- Four of these posts hold two bearing plates apart in the gearbox of a motorised transfer switch, and keep their shaft holes in line. That makes 6,000 a year.
- The plates' inner faces stand 50.68 mm apart. Each plate is 2.66 mm thick and has a reamed 8.5 mm hole on the post's axis.
- Outside each plate follows a spacer, 12.7 mm in diameter, with a socket 8.5 mm wide and 5.66 mm deep. The post must line the spacer up too.
- An M6 screw comes through each spacer. Its tip ends 11.1 mm inside the plate's inner face, and it clamps spacer and plate against the post.
- Side load: a handle forced with 75 N m twists the plates. Four posts, 91 mm from their common centre, take 75 / (4 x 0.091) = 206 N each.
- The nearest wall is 13.3 mm from the post's axis.
- Indoor cabinet air, up to 50 °C, with grease about.

The post sets a distance and an alignment, so both come from one piece of hexagon bar, 12.7 mm across flats. Free-cutting steel suits a part that is all turning and tapping. The flats let a spanner hold the post while the second screw is tightened.

The hexagon is 50.68 mm long, and its end faces seat on the plates. A spigot of 8.47 mm stands out 5.66 mm at each end. It passes through the 2.66 mm plate and 3 mm into the spacer, so one diameter lines up both with 0.03 mm of play. The two spigots are cut in the same set-up, which keeps them in line with each other.

Each end is tapped M6 to a depth of 20 mm, and the screw engages over 16.7 mm of it. The thread leaves the spigot a wall of 1.2 mm. Its 28 mm² carry the side load at 206 / 28 = 7 N/mm², even without friction at the clamped faces.

The post is zinc plated, with its fitting surfaces masked.

CAD program (build123d, mm):

```python
"""Pillar. Each spigot passes through a partition into a spacer."""

from collections import namedtuple
from build123d import *

def sizes(**named):
    """The sizes of one feature, by name."""
    return namedtuple("Sizes", named)(**named)


PLATE = 2.66
TAP_DRILL, TAP_LEAD = {3: 2.5, 4: 3.3, 5: 4.2, 6: 5, 8: 6.8, 10: 8.5}, 4
DECKS = [240, 108]  # terminal planes of source I and source II
PILLAR_D = 12.7
PILLAR_THREAD = 20
PILLAR_SPIGOT = sizes(d=8.5, play=0.03, long=PLATE + 3, short=2.2)  # they line the plates up, in holes reamed with the bushes' seats
BUSH_LEAD = 0.3
MECH_IN = 15
MECH_INSET = 23
MECHS = [DECKS[0] - MECH_INSET, DECKS[1] + MECH_INSET]
REAR_PARTITION_H = MECHS[1] + MECH_IN
FRONT_PARTITION_H = MECHS[0] - MECH_IN - PLATE
GEAR_FLOOR = REAR_PARTITION_H + PLATE
PILLAR_LENGTH = FRONT_PARTITION_H - GEAR_FLOOR
FLOOR = (Align.CENTER, Align.CENTER, Align.MIN)


def level(z, down=False):
    """A sketch plane at height z; one that looks down has its y reversed."""
    return Plane((0, 0, z), (1, 0, 0), (0, 0, -1 if down else 1))


def outline(points, mode=Mode.ADD):
    """A polygon, whichever way its corners run."""
    area = sum(a[0] * b[1] - b[0] * a[1] for a, b in zip(points, points[1:] + points[:1]))
    Polygon(*(points if area > 0 else points[::-1]), align=None, mode=mode)


def bore(d, depth, start, way):
    with Locations(Plane(start, z_dir=way)):
        Cylinder(d / 2, depth, align=FLOOR, mode=Mode.SUBTRACT)


def turned(start, *steps, lead=0, edges=0):
    """Round steps (diameter, end) along z, with a lead-in at both ends. With edges, shoulders are chamfered and low steps tapered."""
    points, z = [], start
    for d, end in steps:
        r, rise = d / 2, d / 2 - points[-1][0] if points else 0
        shoulder = abs(rise) > 3 * edges
        if edges and rise > 0:
            points += [(r - edges, z), (r, z + edges), (r, end)] if shoulder else [(r, z + 2 * rise), (r, end)]
        elif edges and rise < 0:
            points[-1:] = [(r - rise, z - edges), (r - rise - edges, z), (r, z), (r, end)] if shoulder else [(r - rise, z + 2 * rise), (r, z), (r, end)]
        else:
            points += [(r, z), (r, end)]
        z = end
    if lead:
        first, last = points[0][0], points[-1][0]
        points = [(first - lead, start), (first, start + lead), *points[1:-1], (last, z - lead), (last - lead, z)]
    with BuildSketch(Plane.XZ) as half:
        outline([(0, start), *points, (0, z)])
    revolve(half.sketch, Axis.Z)


def hexagon(flats, z, height, mode=Mode.ADD):
    with BuildSketch(level(z)) as plan:
        RegularPolygon(flats / 2, 6, major_radius=False)
    extrude(plan.sketch, height, mode=mode)


d, play, reach, _ = PILLAR_SPIGOT
with BuildPart() as part:
    hexagon(PILLAR_D, 0, PILLAR_LENGTH)
    turned(-reach, (d - play, PILLAR_LENGTH + reach), lead=BUSH_LEAD)
    for z, way in ((-reach, 1), (PILLAR_LENGTH + reach, -1)):
        bore(6, PILLAR_THREAD, (0, 0, z), (0, 0, way))
        bore(TAP_DRILL[6], PILLAR_THREAD + TAP_LEAD, (0, 0, z), (0, 0, way))

result = part.part
```
